Job: take the last gear mesh of a miniature servo, turn the control arm, and drive the angle sensor below. Heights are from the servo's base, on the output axis.

- Sensor shaft: Ø0.8, 0.6 across its flat from 14.3 up to its tip at 15.9. Neutral points away from the pinion, and the flat faces that way there. A washer beneath must stay free up to 13.7.
- Drive: 8-tooth pinion, module 0.25, 20°, shifted out 0.35 module, 3.9 away, from 13.4 to 16. Reduction about 2.9.
- Lid: ceiling at 16.9, bearing bore Ø3.96 up to 17.8, side wall at 3.35 radius. Two stop lugs hang to 16.05, from 2.3 radius outward, starting 115° either side of neutral.
- Arm: 20-tooth spline, 3.9 over tips, 3.65 at roots, from 18 to 20, held by a 1.4 screw reaching 16.8.

Travel is 100° each way. Torque is 9.8 mN m rated, 19 at stall. Free play must be small. Quantity: 300,000 yearly.

Gear, shaft and spline in one piece leave no joint between them to slip or add play. I mould it in acetal, which runs well in a plastic bearing.

The wheel has 23 teeth, a ratio of 2.875, and is 2.2 wide. Stall puts 18.9 / 2.89 = 6.5 N on a tooth. The journal is 3.92, with 0.04 of play in the lid.

A Ø4.4 collar ends 0.08 below the ceiling and limits lift. Beside it stands a peg 30° wide: half of that takes the lug's 115° down to the 100° wanted.

The socket for the sensor shaft is 0.02 tight, and two small ribs push flat against flat. Its floor lands on the shaft's tip, so pressing it on cannot trap the washer. The arm screw's Ø1.1 pilot ends 0.4 above that floor.

A ring 0.3 deep is cored under the gear, so the gate stubs stay inside its lower face.

The part in build123d (millimetres):

```python
"""Output gear at neutral. z = 0 is its lower face, 13.7 above the servo's base; +x points away from the pinion."""

from math import acos, cos, pi, radians, sin, tan
from build123d import *

WALL = 0.6  # of the lid's roof
EDGE = 0.25
PLAY = 0.1  # where pieces must not bind, whatever the moulds' scatter
TURRET_TOP = 17.5
CEILING = TURRET_TOP - WALL
CRUSH = 0.05
CENTRES = 3.9
STAGE_4 = (0.25, 8, 23)
PRESSURE_ANGLE, FLANK_POINTS = 20, 7
SHIFT, THINNING = 0.35, 0.05  # in modules: the pinions' shift, and each gear's half of the backlash
PINION_ADDENDUM, WHEEL_ADDENDUM, TIP_CLEARANCE = 1.3, 0.65, 0.2  # in modules, from the pitch circle and to the mate's root
WHEEL_ROOT_ROUND = 0.55
AXLE_D = 0.8
LID_PLAY = 0.08
OUTPUT_FACE = 2.2
OUTPUT_Z = 13.7
SHAFT_TOP = 20
JOURNAL_D = 3.92
SPLINE_D, SPLINE_ROOT, SPLINE_LENGTH = 3.9, 3.65, 2
SPLINE_TEETH = 20
ARM_PILOT, ARM_PILOT_DEEP = 1.1, 3.7
COLLAR_D = 4.4
PEG_R = 3.2
PEG_ANGLE = 30
KEY_FLAT, KEY_ROUND, KEY_DEEP = 0.6, 0.7, 2.2  # the socket for the sensor's D shaft has a round mouth; its floor stops on the shaft's tip
KEY_PRESS, KEY_RIB_R, KEY_RIB_ANGLE = 0.02, 0.1, 145  # tight all along; two crush ribs push flat against flat
RELIEF_IN, RELIEF_OUT, RELIEF_DEEP = 2.2, 4.2, 0.3  # cored ring under the gear, which takes the stubs of its gates
LOOSE_SCREW_D = 1.4
UP = (Align.CENTER, Align.CENTER, Align.MIN)
DOWN = (Align.CENTER, Align.CENTER, Align.MAX)


def level(z):
    return Plane.XY.offset(z)


def polar(r, angle):
    return r * cos(angle), r * sin(angle)


def all_round(tooth, count):
    return Face(Wire([edge.rotate(Axis.Z, 360 * k / count) for k in range(count) for edge in tooth.edges()]))


def involute(angle):
    return tan(angle) - angle


def teeth_outline(module, teeth, shift, tip, root, root_round):
    """Involute teeth with round roots, the first pointing along +x."""
    alpha = radians(PRESSURE_ANGLE)
    pitch = module * teeth / 2
    thick = module * (pi / 2 + 2 * shift * tan(alpha) - THINNING)

    def half(r):
        return thick / (2 * pitch) + involute(alpha) - involute(acos(min(pitch * cos(alpha) / r, 1)))

    step, foot = 2 * pi / teeth, root + root_round * module
    flank = [foot + (tip - foot) * k / (FLANK_POINTS - 1) for k in range(FLANK_POINTS)]
    with BuildLine(mode=Mode.PRIVATE) as tooth:
        Spline(*[polar(r, -half(r)) for r in flank])
        Line(polar(tip, -half(tip)), polar(tip, half(tip)))
        Spline(*[polar(r, half(r)) for r in reversed(flank)])
        ThreePointArc(polar(foot, half(foot)), polar(root, step / 2), polar(foot, step - half(foot)))
    return all_round(tooth, teeth)


def tip_radii(stage):
    """Of a stage's pinion and wheel."""
    module, pinion, wheel = stage
    return module * (pinion / 2 + PINION_ADDENDUM), module * (wheel / 2 + WHEEL_ADDENDUM)


def wheel_outline(stage):
    """Shifted so that it meshes with its pinion on the case's centres."""
    (module, pinion, wheel), (mate, tip) = stage, tip_radii(stage)
    alpha = radians(PRESSURE_ANGLE)
    working = acos(module * (pinion + wheel) / 2 * cos(alpha) / CENTRES)
    shifts = (involute(working) - involute(alpha)) * (pinion + wheel) / (2 * tan(alpha))
    return teeth_outline(module, wheel, shifts - SHIFT, tip, CENTRES - mate - TIP_CLEARANCE * module, WHEEL_ROOT_ROUND)


def spline_outline(press=0):
    """The servo spline, 3.9 across with 20 rounded teeth: the shaft, or an arm's socket."""
    step, tip, root = 2 * pi / SPLINE_TEETH, (SPLINE_D - press) / 2, (SPLINE_ROOT - press) / 2
    middle = (tip + root) / 2
    with BuildLine(mode=Mode.PRIVATE) as tooth:
        ThreePointArc(polar(middle, -step / 4), polar(tip, 0), polar(middle, step / 4))
        ThreePointArc(polar(middle, step / 4), polar(root, step / 2), polar(middle, 3 * step / 4))
    return all_round(tooth, SPLINE_TEETH)


def key_outline(press=0):
    """The sensor's shaft with its flat, or its socket."""
    with BuildSketch(mode=Mode.PRIVATE) as outline:
        Circle((AXLE_D - press) / 2)
        with Locations((KEY_FLAT - (AXLE_D + press) / 2, 0)):
            Rectangle(AXLE_D, AXLE_D, align=(Align.MIN, Align.CENTER), mode=Mode.SUBTRACT)
    return outline.sketch


def sector_outline(inner, outer, start, end):
    with BuildSketch(mode=Mode.PRIVATE) as outline:
        with BuildLine():
            angles = [radians(a) for a in (start, (start + end) / 2, end)]
            ThreePointArc(*[polar(inner, a) for a in angles])
            ThreePointArc(*[polar(outer, a) for a in angles])
            Line(polar(inner, angles[0]), polar(outer, angles[0]))
            Line(polar(inner, angles[2]), polar(outer, angles[2]))
        make_face()
    return outline.sketch


collar, top = CEILING - LID_PLAY - OUTPUT_Z, SHAFT_TOP - OUTPUT_Z
with BuildPart() as splines:
    extrude(level(top - SPLINE_LENGTH) * spline_outline(), amount=SPLINE_LENGTH)
    with Locations((0, 0, top)):
        Cone(SPLINE_D / 2 + SPLINE_LENGTH - EDGE, SPLINE_D / 2 - EDGE, SPLINE_LENGTH, align=DOWN, mode=Mode.INTERSECT)

with BuildPart() as gear:
    extrude(wheel_outline(STAGE_4), amount=OUTPUT_FACE)
    with Locations((0, 0, OUTPUT_FACE)):
        Cylinder(COLLAR_D / 2, collar - OUTPUT_FACE, align=UP)
        Cylinder(JOURNAL_D / 2, top - SPLINE_LENGTH - OUTPUT_FACE, align=UP)
    extrude(level(OUTPUT_FACE) * sector_outline(JOURNAL_D / 2, PEG_R, -PEG_ANGLE / 2, PEG_ANGLE / 2), amount=collar - OUTPUT_FACE, dir=(0, 0, 1))
    add(splines.part)
    with Locations((0, 0, top)):
        CounterSinkHole(ARM_PILOT / 2, LOOSE_SCREW_D / 2, ARM_PILOT_DEEP, 90)
    with BuildSketch(level(KEY_ROUND)):
        add(key_outline(KEY_PRESS))
        with Locations(*[polar(AXLE_D / 2 - CRUSH + KEY_RIB_R, radians(side * KEY_RIB_ANGLE)) for side in (-1, 1)]):
            Circle(KEY_RIB_R, mode=Mode.SUBTRACT)
    extrude(amount=KEY_DEEP - KEY_ROUND, mode=Mode.SUBTRACT)
    with Locations(Rot(180, 0, 0)):
        CounterSinkHole((AXLE_D - KEY_PRESS) / 2, AXLE_D / 2 + PLAY, KEY_ROUND, 90)
    with BuildSketch(Plane.XZ):
        with Locations(((RELIEF_IN + RELIEF_OUT) / 4, 0)):
            RectangleRounded((RELIEF_OUT - RELIEF_IN) / 2, 2 * RELIEF_DEEP, EDGE)
    revolve(axis=Axis.Z, mode=Mode.SUBTRACT)

result = gear.part
```
